- Connects a shoulder drive's output to the cheek of the fork that carries it. The arm already stands between the cheeks, so this piece goes in from outside.
- Datum: the output's face, Z outward along the axis.
- Output: 56 mm recess, 3.5 mm deep; twelve M8 threads on 76 mm, the first at 15°; a hole for a 6 mm pin at 0° on the same circle; lines pass through a 28 mm bore. Their liner, 28 mm inside and 30.06 mm outside, is pressed into this piece's line hole and reaches from Z -3.5 to Z 6.
- Cheek: 94 mm bore from Z 1 to Z 11; on its outer face, which is milled 122 mm wide and sunk into the casting, twelve M6 threads on 106 mm, the first at 15°, and two 6 mm dowel holes at 0° and 180° on that circle.
- A line coupler and a cover are each screwed to the outer side with two M3 screws on the 106 mm circle, at ±30° and at 150° and 210°. Stay below Z 25 to leave them room.
- Torque: 700 N m peak, reversing.
- Dry, inside a sealed cover.
- Yearly need: 300.

Reversing torque of 700 N m must pass through two bolt rings without slip. With a friction of 0.15, the inner ring at 18 kN a screw holds 12×18×0.15×0.038 = 1.2 kN m. The outer one, at 10 kN, holds 12×10×0.15×0.053 = 0.95 kN m. The pins only locate.

All seats are round and share one axis, so the hub is turned from 6061-T6 bar, then drilled. A 3 mm pilot centres it in the output, a 93.96 mm barrel fills the cheek's bore, and a 120 mm flange, 10 mm thick, lies on the cheek.

The M8 heads are sunk 8 mm, flush with the outer face, and keep 13 mm of metal beneath. The M6 heads are flush too, so the coupler lies flat. A 56 mm dish round the 30 mm line hole gives the cables room to bend outward.

The outer dowel holes are reamed to 6.04 mm: the barrel already centres the hub in the cheek, and tight holes would fight it.

The model, in CadQuery:

```python
"""Shoulder hub. Joins a drive's output to the thick cheek, from outside"""

import math
import cadquery as cq

METRIC = {6: (6.6, 11), 8: (9, 14)}  # clear, sink
SLIP = 0.04
SPIGOT = 3
CHEEK_GAP = 1  # between an output's face and the land

# The drive's output
recess, dowel, web, tube = 56, 6, 13, 28
out_count, out_circle, out_m = 12, 76, 8

# The fork's thick cheek and its hub
pad, land = 108, 98
size, flange, thick = 94, 120, 10
hub_count, hub_circle, hub_m = 12, 106, 6


def polar(r, angle):
    return r * math.cos(math.radians(angle)), r * math.sin(math.radians(angle))


def chamfered(points):
    """An outline (r, z); a third figure chamfers that corner."""
    out = []
    for before, p, after in zip(points[-1:] + points[:-1], points, points[1:] + points[:1]):
        for q in (before, after) if len(p) > 2 else ():
            t = p[2] / math.dist(p[:2], q[:2])
            out.append((p[0] + t * (q[0] - p[0]), p[1] + t * (q[1] - p[1])))
        out += [p] * (len(p) == 2)
    return out


def pin_depth(dowel):
    """How deep the diamond pin that clocks a link on a drive's output is pressed into that link. It stands one diameter proud."""
    return dowel + 2


out_clear, out_sink = METRIC[out_m]
hub_clear, hub_sink = METRIC[hub_m]
hub_shoulder = pad - land + CHEEK_GAP
top = hub_shoulder + thick
cable_hole = tube + 2
pilot = recess - SLIP
dish = (out_circle - out_sink) / 2 - 3

hub_outline = [
    (cable_hole / 2, -SPIGOT, 0.5),
    (pilot / 2, -SPIGOT, 0.4),
    (pilot / 2, 0),
    ((size - SLIP) / 2, 0, 0.5),
    ((size - SLIP) / 2, hub_shoulder),
    (flange / 2, hub_shoulder),
    (flange / 2, top, 0.5),
    (dish, top, 0.5),
    (dish, 6),
    (cable_hole / 2, 6, 1),
]

hub = (
    cq.Workplane("XZ")
    .polyline(chamfered(hub_outline))
    .close()
    .revolve(360, (0, 0, 0), (0, 1, 0))
)

# Screws into the drive's output, and screws into the cheek
hub = (
    hub.faces(">Z").workplane(origin=(0, 0, top))
    .polarArray(out_circle / 2, 180 / out_count, 360, out_count)
    .cboreHole(out_clear, out_sink, top - web)
    .faces(">Z").workplane(origin=(0, 0, top))
    .polarArray(hub_circle / 2, 15, 360, hub_count)
    .cboreHole(hub_clear, hub_sink, hub_m)
)

# M3 threads and reamed dowel holes through the flange
hub = (
    hub.faces(">Z").workplane(origin=(0, 0, top))
    .pushPoints([polar(hub_circle / 2, a) for a in (150, 210, 30, -30)])
    .hole(3)
    .faces(">Z").workplane(origin=(0, 0, top))
    .pushPoints([(side * hub_circle / 2, 0) for side in (1, -1)])
    .hole(hub_m + SLIP)
)

# Blind reamed hole for the diamond pin, with its drill point
r, depth = dowel / 2, pin_depth(dowel)
tip = depth + 1 + (r - 0.1) * math.tan(math.radians(20))
pin_hole = (
    cq.Workplane("XZ", origin=(out_circle / 2, 0, 0))
    .polyline([(0, 0), (r, 0), (r, depth), (r - 0.1, depth), (r - 0.1, depth + 1), (0, tip)])
    .close()
    .revolve(360, (0, 0, 0), (0, 1, 0))
)

result = hub.cut(pin_hole)
```
